A disposable 96-well culture plate needs a loose cover that admits air, stops falling dust and keeps each well's condensation over that well. It must fit one way round. Millimetres from the centre of the plate's resting face, z up:

- Upper body: 124.2 × 81.9 at z 6.1, 1° draft, corners R1.9, rear left corner cut 6.6. The flange below it tops out at z 6.1.
- Deck: z 13.85, lying outside 109.8 × 73.8. Posts 1.6 across end level with it, on a centred 6 × 4 grid at 18 pitch.
- Well mouths: 7.8 outside diameter, z 14.35, centred 12 × 8 grid at 9 pitch.
- Next plate up: its foot, 124.96 × 82.68 inside and 1.4 thick, stands on the lid. Its ribs end 1.2 above its edge.

Covered height 18 at most; covered footprint within 128.0 × 85.7. Loads: 8 N of stacked plates, or a 10 N thumb anywhere. Humid, 37 °C, gamma sterilised. We need 500,000 a year.

Gravity alone holds this lid, so its fit can be free: the skirt clears the body by 0.31 mm a side, and a cut corner sets the direction. I mould it in medical polystyrene, which bears gamma radiation.

The ceiling hangs 0.25 mm above the mouths for air. Stand-offs on the deck and on all 24 posts keep it there, though a thumb at a corner can tip the lid. Over an 18 mm span, 10 N bends the 1.05 mm panel about 0.1 mm; resting on its edges alone, it would close the gap.

A ring 0.4 mm high surrounds each well and holds its drops. It clears the lip by 0.41 mm, more than the lid can shift.

On top, a rim 0.7 mm high enters the next plate's foot and stays below its ribs. Its 30° flank leads the foot onto the ledge outside. Covered height is 16.1 mm. The skirt stops 0.7 mm above the flange to let air in.

The model, in CadQuery:

```python
"""Lid. The origin lies in the plane of the skirt's edge."""

from math import sqrt
import cadquery as cq

DRAFT = 1  # walls
PLATE_H = 14.35
FLANGE_H = 6.1
DECK_Z = PLATE_H - 0.5  # the mouths stand proud of the deck
COLUMNS, ROWS, PITCH = 12, 8, 9
POST_D, POST_PITCH = 1.8, 2 * PITCH
LID_L, LID_W, LID_R = 127.4, 85.1, 3.5
KEY = 7.5  # the cut corner at A1
SKIRT, PANEL, CEILING_R = 1.3, 1.1, 1
EDGE_R = 0.2
LIDDED_H = 16.1
RIM_INSET, RIM_W, RIM_H, RIM_FLANK = 1.5, 1, 0.7, 30  # at and above the ledge
STEP_DRAFT = 10  # inside the rim, and round the polished field
WINDOW_L, WINDOW_W, WINDOW_R, WINDOW_DEPTH = 110.5, 74.5, 4, 0.05
RING_W, RING_TIP, RING_H = 0.5, 0.3, 0.4  # neighbours meet midway between wells
VENT = 0.25  # between ceiling and mouths
PAD_L, PAD_T, PAD_INSET = 4.2, 0.6, 3
PAD_SPAN_X, PAD_SPAN_Y = 8 * PITCH, 4 * PITCH
LID_Z = FLANGE_H + 0.7  # air passes under the skirt
CEILING_Z = PLATE_H + VENT
TOP_Z = CEILING_Z + PANEL
LEDGE_Z = LIDDED_H - RIM_H


def keyed_outline(inset):
    """The lid's outline with its cut corner, drawn in by inset."""
    x, y = LID_L / 2 - inset, LID_W / 2 - inset
    key = KEY - inset * (2 - sqrt(2))
    points = [(-x, -y), (x, -y), (x, y), (-x + key, y), (-x, y - key), (-x, -y)]
    return cq.Sketch().polygon(points).vertices().fillet(LID_R - inset)


def edges_at(z):
    """Selects the edges that lie flat at height z."""
    return cq.selectors.BoxSelector(
        (-LID_L, -LID_W, z - 0.01), (LID_L, LID_W, z + 0.01)
    )


def condensation_rings():
    """The rings, hanging from z = 0. Each dips round a well's lip, and clears it by more than the lid's play."""
    bottom = cq.Vector(0, 0, -RING_H)
    outer = cq.Solid.makeCone((PITCH + RING_TIP) / 2, (PITCH + RING_W) / 2, RING_H, bottom)
    inner = cq.Solid.makeCone((PITCH - RING_TIP) / 2, (PITCH - RING_W) / 2, RING_H, bottom)
    wells = cq.Workplane("XY").rarray(PITCH, PITCH, COLUMNS, ROWS)
    return (
        wells.eachpoint(lambda loc: outer.moved(loc), True)
        .combine()
        .cut(wells.eachpoint(lambda loc: inner.moved(loc), True))
    )


top = cq.Workplane("XY", origin=(0, 0, TOP_Z - LID_Z))
ceiling = cq.Workplane("XY", origin=(0, 0, CEILING_Z - LID_Z))

# Skirt, up to the ledge on which the next plate stands
lid = (
    cq.Workplane("XY")
    .placeSketch(keyed_outline(0))
    .extrude(LEDGE_Z - LID_Z, taper=DRAFT)
)

# Stacking rim round the panel; its sloping flank leads that plate's foot onto the ledge
rim = (
    cq.Workplane("XY", origin=(0, 0, LEDGE_Z - LID_Z))
    .placeSketch(keyed_outline(RIM_INSET))
    .extrude(RIM_H, taper=RIM_FLANK)
)
lid = lid.union(rim).edges(edges_at(LEDGE_Z - LID_Z)).fillet(EDGE_R)
recess = (
    cq.Workplane("XY", origin=(0, 0, LIDDED_H - LID_Z))
    .placeSketch(keyed_outline(RIM_INSET + RIM_W))
    .extrude(TOP_Z - LIDDED_H, taper=STEP_DRAFT)
)
lid = (
    lid.cut(recess)
    .edges(edges_at(LIDDED_H - LID_Z) + edges_at(TOP_Z - LID_Z))
    .fillet(EDGE_R)
)

# Hollow
hollow = (
    cq.Workplane("XY")
    .placeSketch(keyed_outline(SKIRT))
    .extrude(CEILING_Z - LID_Z, taper=DRAFT)
)
lid = lid.cut(hollow).edges(edges_at(CEILING_Z - LID_Z)).fillet(CEILING_R)

# The field over the wells is polished, inside a matt border
window = cq.Sketch().rect(WINDOW_L, WINDOW_W).vertices().fillet(WINDOW_R)
lid = lid.cut(top.placeSketch(window).extrude(-WINDOW_DEPTH, taper=STEP_DRAFT))

# A condensation ring round each well
lid = lid.union(condensation_rings().translate((0, 0, CEILING_Z - LID_Z)))

# Stand-offs outside the rings rest on the deck and the posts, and keep the vent open
pads = (
    ceiling.rarray(PAD_SPAN_X, LID_W - 2 * PAD_INSET, 2, 2)
    .rect(PAD_T, PAD_L)
    .rarray(LID_L - 2 * PAD_INSET, PAD_SPAN_Y, 2, 2)
    .rect(PAD_L, PAD_T)
    .rarray(POST_PITCH, POST_PITCH, COLUMNS // 2, ROWS // 2)
    .rect(POST_D, PAD_T)
    .extrude(DECK_Z - CEILING_Z, taper=DRAFT)
)
lid = lid.union(pads)

result = lid
```
